The left wing of a 20 m/s survey drone ends square at y 1,123 mm, and we want an upturned tip there to cut drag. Coordinates are in the wing's plane: x forward, y outboard, z up.

At the joint the aerofoil has its nose at x 120, a chord of 253, 13% thickness, 4% camber and 1.5° of incidence. The wing's end face has holes for two 3 x 20 mm dowels, half their length deep, at x 75, z 8 and x -45, z 6.

The tip may reach y 1,350. Air load is about 10 N square to the surface. It also gets knocked in the van and on the ground. Outdoor use, -10 to 40 °C. Yearly need: 40.

A step in the surface at the joint would cost the drag that this piece is meant to save. The outline therefore starts with the wing's own section and turns up gradually. It is flat at first, then canted to about 52° at the tip, which lies 158 mm further out and 79 mm up. The chord falls from 253 to 68 mm and the nose sweeps back 223 mm.

That shape curves everywhere, so I print it in PA12 powder and paint it. At 40 a year a mould would not pay back.

Ten newtons ask little of the skin. I make it 1.2 mm for handling and leave the thin outermost end solid. A 1.6 mm root rib gives the glue a face. Two 7 mm bosses take the dowels in holes 10.5 mm deep, so the dowels set the angle while the glue cures. An 80 x 18 mm opening in the root rib lets the powder out and is covered once the tip is bonded on.

The model, in CadQuery:

```python
"""Left winglet."""

import math
from itertools import accumulate
import cadquery as cq

BOND = 0.15  # play of the dowels in their holes, on the diameter
EDGE = 1.2  # thickness of trailing edges
FAR = 3000
INCIDENCE = 1.5
WING_THICK = 0.13
WING_CAMBER = 0.04
TIP_Y = 1123
TIP_LE, TIP_CHORD = 120, 253
SKIN = 1.1
END_RIB = 1.6
SPAR_X = 38
WINGLET = ((1123, 0, 0, 120, 253, 0.13, 0.04), (1150, 0, 0, 120, 252, 0.128, 0.039), (1177, 0, 6, 120, 251, 0.118, 0.034),
           (1202, 4, 21, 114, 247, 0.098, 0.024), (1222, 15, 39, 84, 219, 0.082, 0.014), (1240, 32, 49, 40, 179, 0.076, 0.008),
           (1260, 56, 51, -24, 128, 0.074, 0.004), (1281, 79, 52, -103, 68, 0.08, 0))
WINGLET_PINS_X = (75, -45)


def between(a, b, t):
    return a + (b - a) * t


def even(rows, count):
    """Rows at even steps, on curves that pass through the given ones and never overshoot them."""
    steps = [math.hypot(b[0] - a[0], max(abs(v - u) for u, v in zip(a[1:4], b[1:4]))) for a, b in zip(rows, rows[1:])]
    rates = [[(v - u) / h for u, v in zip(a, b)] for a, b, h in zip(rows, rows[1:], steps)]
    slopes = [rates[0], *([2 * p * q / (p + q) if p * q > 0 else 0 for p, q in zip(a, b)] for a, b in zip(rates, rates[1:])), rates[-1]]
    starts, out = [0, *accumulate(steps)], []
    for i in range(count):
        run = i * starts[-1] / (count - 1)
        k = max(k for k in range(len(steps)) if starts[k] <= run)
        h = steps[k]
        t = (run - starts[k]) / h
        out.append([(1 + 2 * t) * (1 - t) ** 2 * a + t * (1 - t) ** 2 * h * p + t * t * (3 - 2 * t) * b + t * t * (t - 1) * h * q
                    for a, b, p, q in zip(rows[k], rows[k + 1], slopes[k], slopes[k + 1])])
    return out


def foil_z(foil, u, side):
    """Height of a NACA four-digit aerofoil at the share u of its chord: side 1 above, -1 below, 0 the mean line."""
    nose, chord, thick, camber, incidence = foil
    half = 5 * thick * (0.2969 * math.sqrt(u) - 0.126 * u - 0.3516 * u ** 2 + 0.2843 * u ** 3 - 0.1036 * u ** 4)
    mean = camber * (u * (0.8 - u) / 0.16 if u < 0.4 else (1 - u) * (0.2 + u) / 0.36)
    return chord * (mean + side * half) + side * EDGE * u / 2 + math.tan(math.radians(incidence)) * (nose - u * chord - SPAR_X)


def foil_at(foil, x, side):
    return foil_z(foil, (foil[0] - x) / foil[1], side)


def foil_wire(foil, wall=0.0):
    """The aerofoil's outline in the XZ plane; with wall, that of the room inside."""
    nose, chord = foil[:2]
    shares = [(k / 12) ** 2 for k in range(13)]

    def point(u, side):
        slope = (foil_z(foil, u + 1e-5, side) - foil_z(foil, u, side)) / (1e-5 * chord)
        lap = 1 + 0.5 * math.exp(-u / 0.04)  # thicker round the leading edge
        return cq.Vector(nose - u * chord, 0, foil_z(foil, u, side) - side * wall * lap * math.hypot(1, slope))

    def closes(inside, outside):
        for _ in range(24):
            u = (inside + outside) / 2
            inside, outside = (u, outside) if point(u, 1).z - point(u, -1).z > 0.9 else (inside, u)
        return inside

    if not wall:
        points = [point(u, 1) for u in shares[::-1]] + [point(u, -1) for u in shares[1:]]
        return cq.Wire.assembleEdges([cq.Edge.makeSpline(points, parameters=list(range(25))), cq.Edge.makeLine(points[-1], points[0])])
    first, last = max(closes(0.3, 0), 3 * wall / chord), closes(0.3, 1)
    upper, lower = ([point(between(first, last, u), side) for u in shares] for side in (1, -1))
    over, under = (cq.Edge.makeSpline(points, parameters=list(range(13))) for points in (upper, lower[::-1]))
    return cq.Wire.assembleEdges([over, cq.Edge.makeLine(upper[-1], lower[-1]), under, cq.Edge.makeLine(lower[0], upper[0])])


def winglet_pins(d, y0, y1):
    """Round pegs on the axes of the dowels, from y0 to y1 outboard of the wing's tip."""
    tip = (TIP_LE, TIP_CHORD, WING_THICK, WING_CAMBER, INCIDENCE)
    return (
        cq.Workplane("XZ", origin=(0, TIP_Y + y0, 0))
        .pushPoints([(x, round(foil_at(tip, x, 0))) for x in WINGLET_PINS_X])
        .circle(d / 2)
        .extrude(y0 - y1)
    )


def winglet_body(start, wall=0.0):
    """The loft starts inside the wing, so that it leaves the tip without a wave."""
    rows = even(((TIP_Y - 70, *WINGLET[0][1:]), *WINGLET), 19)[:19 if wall < 0.5 else 17]
    sections = [
        foil_wire((nose, chord, thick, camber, INCIDENCE * camber / WING_CAMBER), wall).moved(cq.Location((0, y, z), (1, 0, 0), cant))
        for y, z, cant, nose, chord, thick, camber in rows
    ]
    outboard = cq.Workplane("XY", origin=(0, start, 0)).box(2 * FAR, FAR, 2 * FAR, centered=(True, False, True))
    return cq.Workplane(obj=cq.Solid.makeLoft(sections)).intersect(outboard)


def make_left_winglet():
    room = winglet_body(TIP_Y + END_RIB, SKIN + 0.1).cut(winglet_pins(7, 0, 12))
    opening = cq.Workplane("XY").box(80, 6, 18).edges("|Y").fillet(8).translate((20, TIP_Y, 9))
    return (
        winglet_body(TIP_Y)
        .cut(room)
        .cut(opening)
        .cut(winglet_pins(3 + BOND, -1, 10.5))
    )


result = make_left_winglet()
```
